- Joins the upper end of a tubular end guard to a rack's post.
- Datum: the top of the capped post and its front face, which is 35 wide.
- The guard is a 25 × 2 mm steel tube. It arrives horizontally from the front, square to the face and centred on it, 18 mm below the top. Its end is cut to suit this part. The joint is permanent, and the tube must not trap gas or liquid.
- One M8 thread lies behind the face, on its centreline, 47 mm below the top.
- The post's top is flat, 200 mm deep, and free above. Its front edge is rounded to a radius of 4 mm.
- Load: someone leaning on the guard brings 131 N sideways, acting 303 mm in front of this part, so 40 N m of twist about a vertical axis.
- 1000 a year, in an oily workshop.

With a single thread to hold it, the bracket needs a second hold against turning. It is an angle: a 70 mm leg lies on the post's face, and a 38 mm leg hooks over the top with 1 mm of play. If the bracket starts to turn on its bolt, the hook touches the post.

It is laser-cut from S235 and folded once, 35 wide like the post, with its free corners rounded and tumbled.

Between tube and bolt the leg works as a strip in torsion, with a factor of 0.303 for a width of seven thicknesses: 40,000 / (0.303 × 35 × 5²) = 151 MPa of shear, equivalent to about 261 MPa in tension. That is 11% over the steel's yield of 235, so even at 5 mm the leg as drawn starts to yield; 4 mm would clearly bend. Before it is made, the steel must change to S355MC, which yields at 355 and can be folded and welded too. It still needs a test, and a thicker leg if it sets.

The bolt hole is 10 mm. A 6 mm hole on the tube's axis vents it during welding and coating.

CAD program (OpenSCAD, mm):

```openscad
// Guard bracket. The origin is on its outside corner, 6 above the post's top and 5 in front of its face;
// y points to the rear and z up.

$fn = 96;

BRACKET_T = 5;
CORNER_R = 2;
BOLT_HOLE = 10;
POST_W = 35;
GUARD_DROP = 24;
BRACKET_TOP = 38;
BRACKET_LEG = 70;
BRACKET_BOLT = 53;
VENT_D = 6;  // vents the tube in welding and coating

eps = 0.01;

function arc(c, r, a0, a1, n = $fn / 4) =
    [for (i = [0:n]) let (a = a0 + (a1 - a0) * i / n) c + r * [cos(a), sin(a)]];

// Section of a folded sheet, with a bend radius of t inside and 2 * t outside.
module folded(top, leg, t) {
    bend = [2 * t, -2 * t];
    polygon(concat(
        [[top, 0]],
        arc(bend, 2 * t, 90, 180),
        [[0, -leg], [t, -leg]],
        arc(bend, t, 180, 90),
        [[top, -t]]
    ));
}

// Cutter that rounds a corner at the origin, with the sheet toward -x and -y.
module corner_cutter(r, t) {
    linear_extrude(t + 2 * eps, center = true)
        translate([-r, -r])
            difference() {
                square(r + eps);
                circle(r);
            }
}

// Hole along y through the leg, at a depth z below the top.
module leg_hole(d, z, t) {
    translate([0, -eps, -z])
        rotate([-90, 0, 0])
            cylinder(d = d, h = t + 2 * eps);
}

// Angle with its outside corner on the x axis, one leg toward +y and the bolted one down.
module angle_fitting(t, width, top, leg, bolt) {
    difference() {
        rotate([90, 0, 90])
            linear_extrude(width, center = true)
                folded(top, leg, t);
        for (side = [0, 1])
            mirror([side, 0, 0]) {
                translate([width / 2, top, -t / 2])
                    corner_cutter(CORNER_R, t);
                translate([width / 2, t / 2, -leg])
                    rotate([-90, 0, 0])
                        corner_cutter(CORNER_R, t);
            }
        leg_hole(BOLT_HOLE, bolt, t);
    }
}

difference() {
    angle_fitting(BRACKET_T, POST_W, BRACKET_TOP, BRACKET_LEG, BRACKET_BOLT);
    leg_hole(VENT_D, GUARD_DROP, BRACKET_T);
}
```
